A long sheet guard over a chain needs support at its upper end. The post stands on a 12 mm steel plate with a through hole tapped M8 and carries the guard's back sheet, whose rear face lies 141 mm from the plate. A further M8 stud, 11.5 mm long, passes through a 13.5 mm hole in that 1.5 mm sheet and must find a thread in the post's end to clamp it.

Someone may lean on the guard: allow 200 N sideways at the post's outer end. Nothing should stick out behind the plate. Cables run there. The post goes in from the guard's side. Indoor use, some chain oil. One per machine, 20 a year.

The post goes in from the guard's side and nothing may stick out behind the plate, so it carries its own stud: M8, 11.5 mm long, which ends 0.5 mm short of the plate's back. A 2.5 mm relief behind the thread lets the shoulder seat flat.

The sideways push sets the diameter. 200 N at 141 mm is 28 N m, and the post rocks about the edge of its shoulder. With a 20 mm body that edge is 10 mm from the axis, so the stud feels 2,800 N, or 93 MPa in its 6.2 mm neck. A 12 mm body would raise that to about 155 MPa, and would slip through the sheet's 13.5 mm hole instead of seating the sheet.

The far end is tapped M8, 16 mm deep, for the next stud. The post is turned from free-cutting steel, which threads cleanly, and zinc-plated.

The part in CadQuery (millimetres):

```python
"""Guard post."""

import cadquery as cq

TOP_RAIL = (50, 80, 5)
COLUMN = (220, 100, 4)
NEAR_OUT = TOP_RAIL[0]
NEAR_IN = NEAR_OUT + COLUMN[1]
PLATE_T = 12
CHAIN_BACK_Y, GUARD_POST_D, GUARD_POST_STUD = 303, 20, 11.5
GUARD_POST_L = CHAIN_BACK_Y - NEAR_IN - PLATE_T


PITCH = {4: 0.7, 5: 0.8, 6: 1, 8: 1.25, 10: 1.5, 12: 1.75, 16: 2}  # ISO 261 coarse


def tap_drill(d, pitch):
    return round(d - pitch + 0.001, 1)


def tapped(body, top, d, depth):
    """A blind thread, drilled three pitches deeper."""
    pitch = PITCH[d]
    drill = tap_drill(d, pitch)
    end = top - depth - 3 * pitch
    bore = (
        cq.Workplane("XZ")
        .polyline([(0, top), (drill / 2, top), (drill / 2, end), (0, end - 0.3 * drill)])
        .close()
        .revolve(360, (0, 0, 0), (0, 1, 0))
    )
    return body.faces(">Z").workplane().hole(d, depth).cut(bore)


def stud(body, d, pitch, length):
    """A male thread from a shoulder, with a relief of two pitches."""
    relief = 2 * pitch
    return (
        body.faces("<Z").workplane()
        .circle(relief_d(d, pitch) / 2).extrude(relief)
        .faces("<Z").workplane()
        .circle(d / 2).extrude(length - relief)
    )


def relief_d(d, pitch):
    return round(d - 1.4 * pitch, 1)


length = GUARD_POST_L

post = cq.Workplane("XY").circle(GUARD_POST_D / 2).extrude(length)
post = stud(post, 8, PITCH[8], GUARD_POST_STUD)
post = post.faces("<Z or >Z").edges().chamfer(1)
post = tapped(post, length, 8, 16)

result = post
```
